- Lever on the side of a robot's shin. An actuator above pushes it, and it drives a rod down to the heel.
- Datum: pivot axis, along y; x forward, z up.
- Pivot: a 10 mm journal between a shoulder and a cap 22.2 apart. Two needle bushes, 14 outside and 10 long, run on it.
- Actuator pin at x −32, z 0; rod pin at x −68, z −10. Both pins are 8 mm, and both eyes are 22 across and 12 wide.
- Peak actuator force 3,900 N, both ways.
- Swings about 45° one way and 30° the other.
- The shin's side lies 13 mm from the rocker's mid-plane.
- Yearly need: 400. Indoor use.

At 3,900 N on a 32 mm lever, the rod gets 3,900 × 32 / 68 = 1.8 kN and the pivot carries the remaining 2.1 kN. Both eyes sit in one 12.2 mm slot, so the forces stay in the mid-plane and the lever isn't twisted.

The body is 22 mm wide, which leaves 4.9 mm cheeks. Bending peaks at the actuator's pin: 66 N m on two cheeks 25 high, with 8 mm bores centred 11 below the top edge, gives 72 MPa at that edge. That suits 7075-T6, milled from solid, and steel would only add weight to a moving leg.

The outline is a belt round three circles, so metal lies only round the holes and between them. The pivot bore is a light press for the two needle bushes, with 3 mm of wall left toward the slot. The 8 mm bores grip their pins, so that turning happens in the eyes and not in the aluminium.

CAD program (CadQuery, mm):

```python
"""Rocker."""

import math
import cadquery as cq

LEAD_IN = 0.5
LIGHT_PRESS = 0.03
END_PLAY = 0.1
DOWEL_FIT = 0.02  # a dowel reamer is this much over or under size

EYE_PIN = 8
EYE_WIDE = 12
EYE_SLOT = EYE_WIDE / 2 + END_PLAY
ROCKER_LEVER = (-32, 0)
ROCKER_HALF = 11
HEEL = (-68, -10)
CROSS_BEARING = 14
CROSS_SEAT = CROSS_BEARING - LIGHT_PRESS


def belt(*circles):
    """The outline, in x and z, of a belt laid anticlockwise round circles (u, v, radius)."""
    runs = []
    for (u0, v0, r0), (u1, v1, r1) in zip(circles, circles[1:] + circles[:1]):
        heading = math.atan2(v1 - v0, u1 - u0) + math.asin((r0 - r1) / math.hypot(u1 - u0, v1 - v0))
        du, dv = math.sin(heading), -math.cos(heading)
        runs.append(((u0 + du * r0, v0 + dv * r0), (u1 + du * r1, v1 + dv * r1)))
    sketch = cq.Workplane("XZ").moveTo(*runs[0][0])
    for (_, end), (following, _) in zip(runs, runs[1:] + runs[:1]):
        sketch = sketch.lineTo(*end).tangentArcPoint(following, relative=False)
    return sketch.close()


def ream(xz, d):
    """A fitted bore through the rocker along y, with a lead-in at each end."""
    r, depth = d / 2, 2 * ROCKER_HALF
    return (
        cq.Workplane("XY", origin=(xz[0], -ROCKER_HALF, xz[1]))
        .polyline([
            (0, 0), (r + LEAD_IN, 0), (r, LEAD_IN),
            (r, depth - LEAD_IN), (r + LEAD_IN, depth), (0, depth),
        ])
        .close()
        .revolve(360, (0, 0), (0, 1))
    )


slot = (
    cq.Workplane("XY")
    .box(90, 2 * EYE_SLOT, 60)
    .edges("|Z")
    .fillet(5.5)
    .translate((-55, 0, 0))
)

rocker = (
    belt((0, 0, 10.5), (*ROCKER_LEVER, 11), (*HEEL, 8))
    .extrude(ROCKER_HALF, both=True)
    .cut(slot)
    .cut(ream((0, 0), CROSS_SEAT))
)
for at in (ROCKER_LEVER, HEEL):
    rocker = rocker.cut(ream(at, EYE_PIN - DOWEL_FIT))

result = rocker
```
